An intermediate gear in a gripper runs on a ball bearing, and this fixed post carries the bearing's inner ring. Take the aluminium floor under it as height zero.

- In the floor is a 12 mm hole, 6 deep, with an M6 thread going on below it.
- The bearing is 17 x 40 x 12, its inner ring 24.4 across. It must sit from 2 to 14, and its outer ring must turn freely.
- The load is 2.5 kN sideways, at height 7, when one finger is blocked.
- A washer, 22 x 2 with a 6.6 hole, and an M6 screw close the stack from above. They must keep the bearing on without squeezing it.
- Gear and bearing are lifted off for service.
- 450 a year.

The post has to stand square on soft aluminium and carry a side load. It is turned from tempered 42CrMo4. The bar needs no hardening afterwards, so nothing warps, and journal and pilot are ground in one holding.

An 11.97 pilot, 5.5 long, finds the hole and stays clear of its bottom. A 23 mm collar spreads the clamping force on the floor. It is 2 high to set the bearing's height, and smaller than the inner ring, so it touches nothing that turns.

The side load tips the post with 2.5 kN x 7 mm = 17.5 N m. An M6 screw clamping with about 9 kN keeps the collar closed up to some 34 N m.

The journal is 16.99, an easy fit, since this ring stands still. It ends at 14.1. The washer therefore seats on the post and stays 0.1 clear of the bearing. The screw passes through a 6.6 hole.

The part in build123d (millimetres):

```python
"""Idler bolt. The collar's underside lies at z = 0. The washer is drawn down on the bolt itself, just clear of the bearing."""

from build123d import *

LEAD = 0.5
Z_FLOOR = 51
Z_GEAR = 52
B6203 = (17, 40, 12, 24.4)
BOLT_FIT = 0.01
SLIP_FIT = 0.03
IDLER_SHOULDER = 1
BOLT_PILOT_D = 12
BOLT_PILOT_L = 6
BOLT_COLLAR_D = 23
BOLT_PROUD = 0.1
Z_IDLER_BEARING = Z_GEAR + IDLER_SHOULDER
THREAD = {3: (0.5, 3.4, 5.5, 2.5), 4: (0.7, 4.5, 7, 3), 5: (0.8, 5.5, 8.5, 4), 6: (1, 6.6, 10, 5), 8: (1.25, 9, 13, 6), 10: (1.5, 11, 16, 8), 12: (1.75, 13.5, 18, 10)}


class Turned(BasePartObject):
    """A profile of (radius, z) points, revolved about Z."""

    def __init__(self, profile, mode=Mode.ADD):
        section = Face(Wire.make_polygon([(r, 0, z) for r, z in profile]))
        super().__init__(Solid.revolve(section, 360, Axis.Z), mode=mode)


BOLT_COLLAR_H = Z_IDLER_BEARING - Z_FLOOR
BOLT_LOW, BOLT_TOP = LEAD - BOLT_PILOT_L, BOLT_COLLAR_H + B6203[2] + BOLT_PROUD


def idler_bolt_profile():
    pilot, collar, journal = (BOLT_PILOT_D - SLIP_FIT) / 2, BOLT_COLLAR_D / 2, (B6203[0] - BOLT_FIT) / 2
    return [(pilot - LEAD, BOLT_LOW), (pilot, BOLT_LOW + LEAD), (pilot, 0), (collar, 0), (collar, BOLT_COLLAR_H),
            (journal, BOLT_COLLAR_H), (journal, BOLT_TOP - LEAD), (journal - LEAD, BOLT_TOP)]


hole = THREAD[6][1] / 2
with BuildPart() as bolt:
    Turned([(hole, BOLT_LOW), *idler_bolt_profile(), (hole, BOLT_TOP)])

result = bolt.part
```
